Locks a motor's front bearing on the shaft. Datum: z = 0 at the plane where the driven pulley's hub seats, z into the motor.

- Shaft seat: 19.80 mm across, z = 0 to 13.
- Behind: the bearing's inner ring, face at z = 13, 20 mm bore and 28.6 mm outside.
- In front: the pulley's hub, drawn against this part by an M6 screw. Its key lies in the 19 mm shaft from z = -40 to -10 and stands 2.5 mm proud, so it goes in after this part and comes out before it.
- Around: a shaft seal 25 x 40 x 7 between z = 1.5 and 8.5. Its two nitrile lips run on this part at up to 5,250 rpm, with some dust about. The seal goes in and out from the front; a fitting sleeve leads its lips over this part's edge.
- A repair shop must be able to draw the part off forwards once the seal and the key are out.
- 1,500 a year.

One ring does three jobs: it holds the bearing, gives the pulley a shoulder and is the seal's track. It is 13 mm long, so it fills the space from pulley to bearing exactly.

The lips rub at π x 25 mm x 87.5 /s = 6.9 m/s. With dust that would soon groove soft steel, so the ring is 100Cr6, turned with stock, hardened, and ground on the 25 mm track, in the bore and on both end faces. The faces must be square to the bore, or they tilt the bearing's ring and the pulley. When worn it can be replaced without a new shaft.

The bore is 19.76 mm, a press of 0.04 mm. To draw it off again, a collet puller needs an edge, so a groove 2 mm wide and 1 mm deep starts at z = 9.5. That is 1 mm behind the seal, so no lip crosses it in service or in fitting. The wall under the groove is 1.6 mm.

CAD program (CadQuery, mm):

```python
"""Bearing collar. Locks the front bearing's inner ring; it is the hub's shoulder and the hardened track of the seal. With the seal and the pulley's key out, a collet puller takes it by the groove."""

import cadquery as cq

LEAD = 0.5
SEAL_BORE = 25
SEAL_D = 40
FRONT_BEARING_AT = 13
COLLAR_SEAT = 19.8
COLLAR_FIT = 0.04
COLLAR_BORE = COLLAR_SEAT - COLLAR_FIT
PULLER_GROOVE = (23, 9.5, 2)  # diameter, start, width: behind the seal's track, so that no lip passes it


d, start, width = PULLER_GROOVE
groove = cq.Workplane("XY", origin=(0, 0, start)).circle(SEAL_D / 2).circle(d / 2).extrude(width)

collar = (
    cq.Workplane("XY")
    .circle(SEAL_BORE / 2)
    .circle(COLLAR_BORE / 2)
    .extrude(FRONT_BEARING_AT)
    .faces("<Z or >Z")
    .edges()
    .chamfer(LEAD)
    .cut(groove)
)

result = collar
```
